A plug-in unit is pulled out of its rack by a small handle that folds into its front and springs out through 90° when a latch lets go. One a unit, 4,000 a year, indoors. Seen from the side, with y back from the case's front edge and z up from its underside, in mm:

- Front wall: y −12 to −10.2, with a slot 2.6 wide from z 1.8 to 36.6. Its top runs into the latch's own, wider slot, so with the latch drawn aside the way is open up to z 38.7.
- Hinge pin: Ø3 at (−4, 12).
- Shut stop: a fixed Ø2 rod at (−5, 36.6).
- Latch pawl: y −2.5 to 0.5, underside at z 32; it slides sideways, clear of the handle. It must hold the handle shut. While the handle is out, the handle's flank must keep the pawl from sliding back.
- Spring: hooks on at (−8, 5.8) and pulls straight back, 6 N shut, 2.3 N open.

A finger may pull with 150 N.

All these duties lie in one plane, so a flat profile does them: 2 mm steel DC01, laser-cut, tumbled and blackened, with 0.3 mm a side in the slot.

Behind the pawl stands a quadrant of 22.3 radius about the pin. Shut, its edge is 0.2 behind the pawl and holds the handle. Open, it reaches z 34.3 and covers the pawl's path by 2.3. A horn at the top meets the rod when shut. The front edge stands 2.2 proud of the wall, and lands on the foot of the slot at 90°.

The spring's eye lies 6.2 below the pin, which gives 6 × 6.2 = 37 N·mm to throw the handle out.

The finger hole is 16.5 × 10, room for a fingertip. Its outer rim narrows to 2.2 at the pawl's notch: a point pull gives 150 × 16.5 / 8 / 1.61 = 190 MPa, above the steel's least yield. This place must be tested.

CAD program (OpenSCAD, mm):

```openscad
// Handle. A quadrant with a finger hole. Its horn shuts against the latch's rod; its spring throws it onto the foot of its slot.

$fn = 96;

MODULE_W = 95.5;
BEZEL_D = 12;
HALF = MODULE_W / 2;
WALL = 1.8;
FACE_BACK = WALL - BEZEL_D;
LATCH_Z = 36.6;
HANDLE_X = HALF - 4.2;
HANDLE_T = 2;
PAWL_Y = [-2.5, 0.5];
PAWL_Z = 32;
PIN_D = 3;
ROD_D = 2;
ROD_Y = -5;
PIVOT = [HANDLE_X, -4, 12];
RIM_R = 22.3;
TAIL_R = 10;
FINGER_HOLE = [16.5, 10];
FINGER_HOLE_AT = [-2.8, 24.3];
EYE = [-8, 5.8];
EYE_D = 2;
THROW_Y = -5.4;
FILLET = 0.5;

y = PIVOT[1];
z = PIVOT[2];
face = -BEZEL_D;
horn = ROD_Y - ROD_D / 2;
notch = PAWL_Y[1] + 0.2;
top = z + RIM_R;
heel = z - 3.5;
proud = y - z + WALL;
shoulder = z + y - FACE_BACK;

// Ends of the rim's and the tail's arcs
rim_top = z + sqrt(pow(RIM_R, 2) - pow(notch - y, 2));
rim_heel = y + sqrt(pow(RIM_R, 2) - pow(heel - z, 2));
tail_foot = z - sqrt(pow(TAIL_R, 2) - pow(THROW_Y - y, 2));
tail_face = z - sqrt(pow(TAIL_R, 2) - pow(face - y, 2));

// Points of an arc about the pivot, from one end to the other
function arc(r, start, end, steps) =
    let (
        a = atan2(start[1] - z, start[0] - y),
        b = atan2(end[1] - z, end[0] - y)
    )
    [for (i = [0 : steps])
        let (t = a + (b - a) * i / steps)
        [y + r * cos(t), z + r * sin(t)]];

module outline() {
    polygon(concat(
        [
            [face, shoulder - 3],
            [proud, shoulder],
            [proud, top],
            [horn - 2.5, top],
            [horn - 2.5, LATCH_Z + 1],
            [horn, LATCH_Z + 1],
            [horn, PAWL_Z - 0.5],
            [notch, PAWL_Z - 0.5]
        ],
        arc(RIM_R, [notch, rim_top], [rim_heel, heel], 96),
        [[THROW_Y, heel]],
        arc(TAIL_R, [THROW_Y, tail_foot], [face, tail_face], 32)
    ));
}

module slot(length, d) {
    hull()
        for (side = [-1, 1])
            translate([side * (length - d) / 2, 0])
                circle(d = d);
}

module holes() {
    translate([y, z])
        circle(r = PIN_D / 2 + 0.1);
    translate(EYE)
        circle(d = EYE_D);
    translate(FINGER_HOLE_AT)
        slot(FINGER_HOLE[0], FINGER_HOLE[1]);
}

module handle() {
    translate([HANDLE_X, 0, 0])
        rotate([90, 0, 90])
            linear_extrude(height = HANDLE_T, center = true)
                difference() {
                    // Rounds the inner and the outer corners
                    offset(r = FILLET)
                        offset(r = -2 * FILLET)
                            offset(delta = FILLET)
                                outline();
                    holes();
                }
}

handle();
```
